This is the floor of the electrical cabinet on a spot welder. Packs slide beneath it, so nothing of it may hang below its underside. Positions are x from the middle and y from the front panel's rear face, in mm.

It spans 797 between two side channels, whose 25 mm flanges point inward at front and back. The rear cover is at y = 248. Two beams, at y = 105.5 and 230.5, lie on it, are welded to the channels at their ends and carry the equipment.

Panel and cover are each screwed to it with M5 at x = ±95, 11 above its underside. The needles' thrust can pull the panel's lower edge forward with about 90 N.

Through it pass:
- mains cord gland M20 at (-264, 196)
- pedal cord gland M12 at (-292, 74)
- water drain M14 at (-348, 208)

M5 earth points are needed at (-275, 148) for the mains cord alone, at (-275, 130) for the cabinet's other parts, and at (-30, 163) for the weld circuit. Yearly quantity: 300.

The beams carry the equipment, so the floor mainly closes the cabinet and holds the lower edges of panel and cover. Sheet of 1.5 mm DC01 is enough, laser-cut with all its holes and folded twice.

A 22 mm lip rises at front and back. It stiffens the long edges and gives panel and cover a face to be screwed to; folded down, it would stand in the way of the packs. Each lip has two 6.4 mm holes for M5 clinch nuts, which take the pull on the panel near its middle. The lips are 749 mm long and end 0.5 mm short of the channels' flanges, while the floor itself runs on to 797 mm and is welded to the channels.

The holes for glands and drain are 0.5 mm larger than their threads. Three 5 mm holes take press-in earth studs, so no nut has to be held from below. The floor is powder coated, with the earth points masked to keep bare metal under the terminals.

The part in CadQuery (millimetres):

```python
"""Cabinet floor.

The solid's origin is the middle of its underside, 124 behind the front panel's rear face.
The y values below run from the face of the bench's front legs, 352 ahead of that rear face.
"""

import cadquery as cq

SIDES = (-1, 1)  # left, right
WIDTH = 800
DEPTH = 600
SHEET = 1.5  # every bend has an inner radius of one thickness
PANEL_Y = 350
PANEL_T = 2
SHELL_Y = PANEL_Y + PANEL_T
SHELL_D, SHELL_MID_Y = DEPTH - SHELL_Y, (DEPTH + SHELL_Y) / 2
UPRIGHT_FLANGE = 25
LIP_H, LIP_L = 22, WIDTH - 2 * UPRIGHT_FLANGE - 1  # folded edges
LIP_SCREW_X, LIP_SCREW_H = 95, 11
MAINS_GLAND, PEDAL_GLAND = (-264, 548), (-292, 426)  # the pedal's gland, which lies within the operator's reach, has its cap inside
MAINS_GLAND_THREAD, PEDAL_GLAND_THREAD, GLAND_PLAY = 20, 12, 0.5  # EN 60423
EARTH_STUDS = [(-275, 500), (-275, 482)]  # on the floor; the supply's earth has the first to itself
WELD_EARTH_AT = (-30, 515)
FILTER_X = -348
DRAIN_AT = (FILTER_X, 560)
DRAIN_THREAD = 14
CLINCH = {4: (5.4, 7.9), 5: (6.4, 8.7)}  # hole, body


def tray(holes, lip_hole):
    """A sheet between the side channels, with a lip at front and back."""
    centered = (True, True, False)
    inside = (
        cq.Workplane("XY", origin=(0, 0, SHEET))
        .box(LIP_L, SHELL_D - 2 * SHEET, LIP_H, centered=centered)
        .edges("|X and <Z")
        .fillet(SHEET)
    )
    sheet = (
        cq.Workplane("XY")
        .box(LIP_L, SHELL_D, LIP_H, centered=centered)
        .edges("|X and <Z")
        .fillet(2 * SHEET)
        .cut(inside)
    )
    # its ends stay clear of the bends
    sheet = sheet.union(cq.Workplane("XY").box(WIDTH - 2 * SHEET, SHELL_D - 5 * SHEET, SHEET, centered=centered))

    sheet = sheet.cut(
        cq.Workplane("XZ")
        .pushPoints([(side * LIP_SCREW_X, LIP_SCREW_H) for side in SIDES])
        .circle(lip_hole / 2)
        .extrude(SHELL_D, both=True)
    )
    for (x, y), d in holes:
        sheet = sheet.cut(cq.Workplane("XY").center(x, y - SHELL_MID_Y).circle(d / 2).extrude(SHEET))
    return sheet


passages = [(place, d + GLAND_PLAY) for place, d in ((MAINS_GLAND, MAINS_GLAND_THREAD), (PEDAL_GLAND, PEDAL_GLAND_THREAD), (DRAIN_AT, DRAIN_THREAD))]
fixings = [(stud, 5) for stud in (*EARTH_STUDS, WELD_EARTH_AT)]

result = tray(passages + fixings, CLINCH[5][0])
```
